This link joins the shoulder and elbow drives of a robot arm. The two axes are parallel, 425 mm apart, and both drives enter from the same side. Datum: the mouths' common face.

Each drive is 106 across down to a flange at depth 41. Below that a case of 88.9 centres it, held by sixteen M4 on a 97 circle and a 4 mm dowel. A 76 mm circuit board follows at 90, and the drive ends at 103. A rubber lip runs on each mouth's face at 110 to 111 diameter; the neighbouring skins are 114.

Opposite, each hub has a removable cover, 117 across, that ends 74 mm along the link. It seats at depth 96, is 20 deep and takes M4 at (−27, ±33.5) and (54, ±22) from the axis toward the other hub. Three leads and a 4 mm hose run between the hubs.

Torque: 197 N m repeated, 300 in a stop. Our boring head ends at 100 mm. We build 300 a year.

A hollow link with two deep mouths suits a cored casting, and 300 a year won't pay for a die. So: sand-cast A356, hardened to T6, with mouths, seats, threads and the ribs beside the boards machined after that.

The 106 mm drive is beyond the boring head. Its mouth is milled to 106.5 as clearance, and the 89 mm ledge behind it is bored and centres the drive. The ledge is 10 mm thick, which suits the M4 threads.

The bar is a closed box about 64 × 58 mm with 4 mm walls. At 197 N m its middle sees about 15 MPa. The necks are worse, because the hubs are open for the covers. There the sides thicken to 8 mm, and a 7 mm shelf runs on into each hub as a crescent that keeps the rim round. The cable slot in that shelf, 24 mm wide with a rounded end, remains the weak place: an estimated 58 MPa against a fatigue limit of about 60, to be tested. A stop at 300 N m brings it to 88 MPa. T6 bears that, with a yield point of about 165; as cast, at about 85, the slot would give.

The part in CadQuery (millimetres):

```python
"""Upper arm."""

import math
import cadquery as cq

HAND_BREAK = 0.3
UPPER_ARM = 425
WALL, CAST_R = 4, 4
PIN_TIGHT = 0.02
HUB_D, HUB_DEEP, BAR_W, BAR_Z, BAR_FLARE, NECK_R, EDGE_R, DRAFT = 117, 96, 65, -58, 18, 55, 12, 2
COVER_H = 20
COVER_END = 74
COVER_BOSS = 9
COVER_SCREWS = [(-27, 33.5), (-27, -33.5), (54, 22), (54, -22)]
SHELF_T = 7
SHELF_END = 79
SHELF_SLOT = (66, 24, 11)
SHELF_BORE, SHELF_BORE_X = 100, -8  # each shelf runs on into its hub as a crescent, which keeps the open rim round under the bar's pull
NECK_WALL, NECK_TAPER = 8, (85, 130)  # the bar's sides are thicker beside the covers' steps, and run out between these distances from a hub
SKIN, BORE, MOUTH_PLAY, LEDGE, BOARD = 114, 106, 0.5, 89, 76
SCREW, PCD, N = 4, 97, 16
Z_LEDGE, Z_ROOM, Z_BACK = -41, -51, -73.5
MOUTH, RIB_BORE = BORE + MOUTH_PLAY, BOARD + 3
PITCH = {2.5: 0.45, 3: 0.5, 4: 0.7, 5: 0.8, 6: 1, 8: 1.25, 12: 1.75}
NECK_X = math.sqrt((HUB_D / 2 + NECK_R) ** 2 - (BAR_W / 2 + NECK_R) ** 2)


def revolved(profile):
    """A solid of revolution about Z from a profile of (diameter, z)."""
    points = [(d / 2, z) for d, z in profile]
    return cq.Workplane("XZ").polyline(points).close().revolve(360, (0, 0, 0), (0, 1, 0))


def at_hub(tool, turn):
    """A tool of the first hub, turned about the middle of the arm."""
    return tool.rotate((UPPER_ARM / 2, 0, 0), (UPPER_ARM / 2, 0, 1), turn)


def tapped(d, depth):
    """A blind thread up from z = 0, drilled three pitches deeper."""
    core, floor = round(d - PITCH[d] + 0.01, 1), depth + 3 * PITCH[d]
    return revolved([(0, 0), (d, 0), (d, depth), (core, depth), (core, floor), (0, floor + 0.3 * core)])


def rounded(before, corner, after, radius):
    """The arc that rounds a corner."""
    u, v = (before - corner).normalized(), (after - corner).normalized()
    reach = radius / math.tan(u.getAngle(v) / 2)
    return cq.Edge.makeTangentArc(corner + u * reach, u * -1, corner + v * reach)


def mirrored_loft(arcs):
    """A solid through half sections that end on the XZ plane, and through their mirror images."""
    sections = [cq.Wire.assembleEdges([arc, arc.mirror("XZ")]) for arc in arcs]
    side = max(cq.Solid.makeLoft(sections).Faces(), key=lambda face: face.Center().y)
    ends = [cq.Face.makeFromWires(section) for section in (sections[0], sections[-1])]
    return cq.Solid.makeSolid(cq.Shell.makeShell([side, side.mirror("XZ"), *ends]))


def drive_mouth():
    """What is machined out of a link for a cartridge: the mouth, and a ledge with its threads and dowel hole. The bore that centres the cartridge is H7."""
    mouth = revolved([
        (0, 1), (MOUTH + 3, 1), (MOUTH, -0.5), (MOUTH, Z_LEDGE),
        (LEDGE + 1, Z_LEDGE), (LEDGE, Z_LEDGE - 0.5), (LEDGE, Z_ROOM - 1), (0, Z_ROOM - 1),
    ])
    ledge = cq.Workplane("XY", origin=(0, 0, Z_ROOM - 1))
    depth = Z_LEDGE - Z_ROOM + 2
    threads = ledge.polarArray(PCD / 2, 0, 360, N).circle(SCREW / 2).extrude(depth)
    dowel = ledge.polarArray(PCD / 2, -180 / N, 360, 1).circle((SCREW - PIN_TIGHT) / 2).extrude(depth)
    return mouth.union(threads).union(dowel)


def upper_bar(wall=0):
    """The bar of the upper arm, which flares into both hubs; with a wall, the room inside it."""
    arcs, first, count, lean = [], 33, 30, math.tan(math.radians(DRAFT))
    for k in range(count + 1):
        x = first + (UPPER_ARM - 2 * first) * k / count
        near = min(x, UPPER_ARM - x)
        half = BAR_W / 2 + NECK_R - 0.3 - math.sqrt((NECK_R + wall) ** 2 - max(NECK_X - near, 0) ** 2)
        if wall:
            run_out = min(max((near - NECK_TAPER[0]) / (NECK_TAPER[1] - NECK_TAPER[0]), 0), 1)
            half -= (NECK_WALL - wall) * math.cos(run_out * math.pi / 2) ** 2
        back, belly = -HUB_DEEP - COVER_H + wall, BAR_Z - wall + BAR_FLARE * (max(100 - near, 0) / (100 - first)) ** 2
        side = [cq.Vector(x, half - lean * abs(z + HUB_DEEP), z) for z in (back, -HUB_DEEP, belly)]
        start, end = cq.Vector(x, 0, back), cq.Vector(x, 0, belly)
        low = rounded(start, side[0], side[1], EDGE_R - wall)
        high = rounded(side[1], side[2], end, 2 * EDGE_R - wall)
        line = cq.Wire.assembleEdges([
            cq.Edge.makeLine(start, low.startPoint()),
            low,
            cq.Edge.makeLine(low.endPoint(), side[1]),
            cq.Edge.makeLine(side[1], high.startPoint()),
            high,
            cq.Edge.makeLine(high.endPoint(), end),
        ])
        points = sorted(line.positions([j / 20 for j in range(21)]), key=lambda p: math.atan2(p.z + HUB_DEEP, p.y))
        tangents = [cq.Vector(0, way * line.Length() / 20, 0) for way in (1, -1)]
        arcs.append(cq.Edge.makeSpline(points, tangents=tangents, parameters=list(range(21)), scale=False))
    return cq.Workplane(obj=mirrored_loft(arcs))


def upper_arm_skin():
    """Hubs and bar, before the covers' seats are cut."""
    hub = revolved([(0, -HUB_DEEP - 3), (HUB_D, -HUB_DEEP - 3), (SKIN, 0), (0, 0)])
    skin = upper_bar()
    for turn in (0, 180):
        skin = skin.union(at_hub(hub, turn))
    return skin


def upper_arm_room():
    """The room in hubs and bar, less the shelves and ribs that take the covers' screws."""
    r, deep = HUB_D / 2 - WALL - 1, HUB_DEEP + Z_ROOM
    z_crescent = SHELF_T + CAST_R - HUB_DEEP
    crescent = (
        cq.Workplane("XY", origin=(0, 0, z_crescent))
        .circle(r)
        .extrude(-SHELF_T - CAST_R - 8)
        .intersect(
            cq.Workplane("XY", origin=(SHELF_BORE_X, 0, z_crescent))
            .circle(SHELF_BORE / 2)
            .extrude(-SHELF_T - CAST_R - 8)
        )
    )
    hub = (
        cq.Workplane("XY", origin=(0, 0, Z_ROOM))
        .circle(r)
        .extrude(SHELF_T - deep)
        .faces(">Z").edges().chamfer(3)
        .faces("<Z").edges().fillet(CAST_R)
        .union(crescent)
    )
    shelf = (
        cq.Workplane("XY")
        .box(80, 2 * HUB_D, 40, centered=(False, True, False))
        .translate((SHELF_END - 80, 0, SHELF_T - HUB_DEEP - 40))
    )
    above = cq.Workplane("XY", origin=(0, 0, Z_ROOM)).circle(SKIN / 2 - 2).extrude(40)
    length, width, radius = SHELF_SLOT
    slot = (
        cq.Workplane("XY")
        .box(length, width, SHELF_T + 10, centered=(False, True, False))
        .edges("|Z and >X").fillet(radius)
        .translate((0, 0, -HUB_DEEP - 8))
    )

    room = upper_bar(WALL)
    for turn in (0, 180):
        room = room.cut(at_hub(shelf, turn)).cut(at_hub(above, turn)).union(at_hub(hub, turn))
        for x, y in COVER_SCREWS[:2]:
            rib = (
                cq.Workplane("XY", origin=(1.2 * x, 1.2 * y, Z_BACK - 3))
                .slot2D(0.4 * math.hypot(x, y) + COVER_BOSS, COVER_BOSS, math.degrees(math.atan2(y, x)))
                .extrude(-40)
            )
            room = room.cut(at_hub(rib, turn))
        bosses = (
            cq.Workplane("XY", origin=(0, 0, SHELF_T - HUB_DEEP))
            .pushPoints(COVER_SCREWS[2:])
            .circle(COVER_BOSS / 2 + 0.5)
            .extrude(-20)
        )
        room = room.cut(at_hub(bosses, turn)).union(at_hub(slot, turn))
    return room


arm = upper_arm_skin().cut(upper_arm_room())
mouth = drive_mouth()
for turn in (0, 180):
    arm = arm.cut(at_hub(mouth, turn))

seat = (
    cq.Workplane("XY")
    .box(2 * HUB_D, 2 * HUB_D, 40, centered=(False, True, False))
    .translate((COVER_END + 0.5 - 2 * HUB_D, 0, -HUB_DEEP - 40))
)
thread = tapped(4, 12.5)
# the ribs are milled back to clear the board
milled = cq.Workplane("XY", origin=(0, 0, Z_BACK - 2)).circle(RIB_BORE / 2).extrude(-HUB_DEEP - Z_BACK)
for turn in (0, 180):
    arm = arm.cut(at_hub(seat, turn))
    for x, y in COVER_SCREWS:
        arm = arm.cut(at_hub(thread.translate((x, y, -HUB_DEEP)), turn))
    arm = arm.cut(at_hub(milled, turn))

steps = (COVER_END + 0.5, UPPER_ARM - COVER_END - 0.5)
arm = (
    arm.faces("|X")
    .filter(lambda face: min(abs(face.Center().x - x) for x in steps) < 0.01)
    .edges()
    .filter(lambda edge: edge.geomType() != "LINE")
    .chamfer(HAND_BREAK)
)

result = arm
```
